Design the weather cover over a drone's electronics, 400 a year. Datum: the centre of the deck plate's top face.

- The deck is 258 x 152 mm, with a lobe 43 mm wide at each corner, at 53° to the long axis, its end centred on (±131, ±95.5). A foam seal 3 mm wide follows its edge and works at 1 mm thick.
- Four M3 screws stand 6 mm out of the deck at (±80, ±66).
- A 56 mm square board at the centre reaches 16 mm high.
- On top, at x = 86, sits a 50 mm receiver board under a 60 mm cap with a 1.6 mm wall. Three 2.2 mm screws come from below on a 20 mm radius, the first toward +x. The board's plug, 11 x 4 mm, hangs under it, 11 mm from the cap's axis toward the centre.
- Propeller tips sweep circles of 228.5 mm radius about (±240, ±240), 28 to 30 mm up.

It must pass satellite signals and stand sun, salt and rain.

Sun and radio rule out metal and ask for a plastic that doesn't chalk, so it is white ASA. Injection moulding makes the shell, bosses and cap seat in one shot. The wall is 2 mm.

The rim follows the deck and floats 1 mm above it. Four 7 mm bosses reach the deck itself, so they set the seal's squeeze however hard the screws are pulled. Their 4 mm bores take threaded inserts.

A low skirt, 8 mm high and 5.5 at the lobes, slopes up to a dome 249 x 134 mm at its foot. The dome keeps about 5 mm from the propeller tips, which is tight. Skirt and dome lean inward as they rise, so the part leaves its mould.

The cap sits on a round plinth. A 1.5 mm step, 56.5 mm across, centres it with 0.15 mm a side. Three 2.4 mm holes pass its screws, and a 14 mm hole passes the plug. Dry, this joint would miss the need to stand rain: wind of 10 m/s presses with 60 Pa, which lifts water 6 mm, 4.5 mm more than the step's height, and so into those holes. So a 1 mm bead of neutral-cure silicone, of the alkoxy kind, is laid all round the foot of the step just before the cap goes on, and the cap's rim squeezes it into the gap. This kind gives off a little alcohol as it cures, and neither the acid nor the oxime of other kinds, which can attack the receiver's copper. To reach the receiver later, the bead must be cut and laid afresh.

The part in build123d (millimetres):

```python
"""Canopy. Heights count from its rim, 1 mm above the deck's top face. The puck is the receiver's cap."""

import functools
import math
from build123d import *

UNDER = (Align.CENTER, Align.CENTER, Align.MAX)
QUADRANTS = [(1, 1), (-1, 1), (-1, -1), (1, -1)]
ROTOR_XY = 240
ARM_ANGLE = 53
RIM_X, RIM_Y = 129, 76
LOBE_W, LOBE_END, LOBE_R, WAIST_R = 43, 25, 6, 18
CANOPY_SCREWS = [(sx * 80, sy * 66) for sx, sy in QUADRANTS]
FOLD_TO_ROTOR = 206
GASKET_FITTED = 1
CANOPY_WALL = 2
SKIRT_H, LOBE_H, SKIRT_LEAN, DECK_RISE = 8, 5.5, 0.7, (10, 18)
DOME_FOOT, DOME_TOP, DOME_FULL, DOME_H, CROWN_H = (124.5, 67), (122, 62), 3.2, 38.5, 42.5
DOME_SPINE = (80, 28)
INSERT_D = 4
CANOPY_BOSS_D = 7
CANOPY_BORE = 10
PUCK_X = 86
PUCK_D = 60
PUCK_Z = 42
PUCK_WALL = 1.6
PLINTH_STEP = 1.5  # a bead of silicone round its foot seals the puck
PUCK_SCREW_R = 20
PUCK_WAY_X = -11
PUCK_WAY_D = 14


def polar(r, angle):
    return r * math.cos(math.radians(angle)), r * math.sin(math.radians(angle))


def on_root(x, y, quadrant=(1, 1)):
    """The plan position of a point that is given along and across a propeller's arm, from the arm's hinge, FOLD_TO_ROTOR short of the propeller's axis."""
    c, s = polar(1, ARM_ANGLE)
    x -= FOLD_TO_ROTOR
    return quadrant[0] * (ROTOR_XY + x * c - y * s), quadrant[1] * (ROTOR_XY + x * s + y * c)


def near(vertices, points):
    return [v for v in vertices if any(math.hypot(v.X - x, v.Y - y) < 0.01 for x, y in points)]


def turned(profile):
    """A solid of revolution about z through (radius, z) corners."""
    with BuildPart() as part:
        with BuildSketch(Plane.XZ):
            with BuildLine():
                Polyline(*profile, close=True)
            make_face()
        revolve(axis=Axis.Z)
    return part.part


PUCK_SCREWS = [polar(PUCK_SCREW_R, 120 * k) for k in range(3)]


def frame_outline(half_x, half_y, lobe_w, lobe_end, lobe_r):
    """A rectangle with a lobe along each arm."""
    c, s = polar(1, ARM_ANGLE)
    outer, inner = on_root(lobe_end, -lobe_w / 2), on_root(lobe_end, lobe_w / 2)
    quarter = [(half_x, outer[1] - (outer[0] - half_x) * s / c), outer, inner, (inner[0] - (inner[1] - half_y) * c / s, half_y)]
    corners = [(sx * x, sy * y) for sx, sy in QUADRANTS for x, y in quarter[::sx * sy]]
    with BuildSketch() as outline:
        Polygon(*corners, align=None)
        fillet(near(outline.vertices(), corners[0::4] + corners[3::4]), WAIST_R)
        fillet(near(outline.vertices(), corners[1::4] + corners[2::4]), lobe_r)
    return outline.sketch


def on_dome(start, end, half, wall):
    """Where the line from start to end leaves the dome's outline."""
    low, high = 0, 2
    for _ in range(40):
        p = start + (end - start) * ((low + high) / 2)
        inside = (abs(p.X) / (half[0] - wall)) ** DOME_FULL + (abs(p.Y) / (half[1] - wall)) ** DOME_FULL < 1
        low, high = ((low + high) / 2, high) if inside else (low, (low + high) / 2)
    return p


def canopy_profiles(wall, count=44):
    """For each station round the rim: the rim, the skirt's top, the dome's foot and the dome's top edge."""
    rim = frame_outline(RIM_X, RIM_Y, LOBE_W, LOBE_END, LOBE_R).face().outer_wire()
    first, up, quarter = rim.param_at_point((RIM_X, 0, 0)), Vector(0, 0, 1), []
    way = 1 if rim.tangent_at(first).Y > 0 else -1
    lobe = Vector(*on_root(LOBE_END, 0))
    for k in range(count + 1):
        at = (first + way * k / count / 4) % 1
        edge, inward = rim.position_at(at), up.cross(rim.tangent_at(at) * way)
        spine = Vector(min(edge.X, DOME_SPINE[0]), min(edge.Y, DOME_SPINE[1]))
        foot, top = on_dome(spine, edge, DOME_FOOT, wall), on_dome(spine, edge, DOME_TOP, wall)
        arch = math.exp(-((on_dome(spine, edge, DOME_FOOT, 0) - on_dome(Vector(*DOME_SPINE), lobe, DOME_FOOT, 0)).length / 36) ** 2)
        skirt = SKIRT_H + (LOBE_H - SKIRT_H) * math.exp(-((edge - lobe).length / 42) ** 2)
        quarter.append([edge + inward * wall, edge + inward * (wall + SKIRT_LEAN) + up * (skirt - 0.85 * wall),
                        foot + up * (DECK_RISE[0] + (DECK_RISE[1] - DECK_RISE[0]) * arch - 0.85 * wall), top + up * (DOME_H - wall)])
    return [[Vector(sx * p.X, sy * p.Y, p.Z) for p in profile] for sx, sy in QUADRANTS for profile in quarter[::sx * sy][:-1]]


def canopy_rows(rim, skirt, foot, top, wall):
    """One station's points on each band of the skin: skirt, shoulder, deck, cove, dome wall, top edge and crown."""
    def toward(a, b, length):
        return a + (b - a).normalized() * length

    def blend(a, corner, b):
        return [a, (a + corner * 2 + b) / 4, b]

    def crown(f):
        return Vector(top.X * f, top.Y * f, CROWN_H - wall - (CROWN_H - DOME_H) * f * f)

    run = (foot - skirt).length
    shoulder = blend(toward(skirt, rim, 2 - wall / 2), skirt, toward(skirt, foot, 0.35 * run / (1 + 0.1 * run)))
    cove = blend(toward(foot, skirt, 0.45 * run / (1 + 0.02 * run)), foot, toward(foot, top, 6))
    edge = blend(toward(top, foot, 3.5 - wall), top, crown(0.95 + 0.01 * wall))
    return [[rim, shoulder[0]], shoulder, [shoulder[2], cove[0]], cove, [cove[2], edge[0]], edge, [edge[2], crown(0.55), crown(0.12)]]


@functools.cache
def canopy_skin(wall):
    """The canopy's outside as a solid, or with a wall the room inside it, with the plinth for the puck."""
    stations = [canopy_rows(*profile, wall) for profile in canopy_profiles(wall)]
    knots = list(range(len(stations) + 1))
    bands = [[Wire([Edge.make_spline([s[band][row] for s in stations], periodic=True, parameters=knots)]) for row in range(len(stations[0][band]))] for band in range(len(stations[0]))]
    faces = [Face(bands[0][0]), *(face for rows in bands for face in Shell.make_loft(rows).faces()), Face(bands[-1][-1])]
    r, step = PUCK_D / 2 - wall, PUCK_D / 2 - PUCK_WALL - 0.15
    plinth = [(r + 0.2, PUCK_Z - 8), (r, PUCK_Z), (step, PUCK_Z), (step - 0.1, PUCK_Z + PLINTH_STEP)] if not wall else [(r + 0.2, PUCK_Z - 8), (r, PUCK_Z - wall), (r - 1.5, PUCK_Z + PLINTH_STEP - wall)]
    with BuildPart() as skin:
        add(Solid(Shell(faces)).fix())
        with Locations((PUCK_X, 0)):
            add(turned([(0, plinth[0][1]), *plinth, (0, plinth[-1][1])]))
    return skin.part


def canopy_bosses():
    """They stand on the top plate, and so set the gasket's squeeze."""
    r, hole = CANOPY_BOSS_D / 2, INSERT_D / 2
    boss = turned([(hole, -GASKET_FITTED), (r, -GASKET_FITTED), (r + 0.3, DECK_RISE[1]), (0, DECK_RISE[1]), (0, CANOPY_BORE), (hole, CANOPY_BORE)])
    with BuildPart() as bosses:
        with Locations(*CANOPY_SCREWS):
            add(boss)
        add(Pos(0, 0, -0.7 * CANOPY_WALL) * canopy_skin(0), mode=Mode.INTERSECT)
    return bosses.part


def canopy_holes():
    places = [(x, y, 2.4) for x, y in PUCK_SCREWS] + [(PUCK_WAY_X, 0, PUCK_WAY_D)]
    return [Pos(PUCK_X + x, y, PUCK_Z + PLINTH_STEP) * Cylinder(d / 2, 2 * CANOPY_WALL, align=UNDER, mode=Mode.PRIVATE) for x, y, d in places]


with BuildPart() as canopy:
    add(canopy_skin(0))
    add(canopy_skin(CANOPY_WALL), mode=Mode.SUBTRACT)
    add(canopy_bosses())
    add(canopy_holes(), mode=Mode.SUBTRACT)

result = canopy.part
```
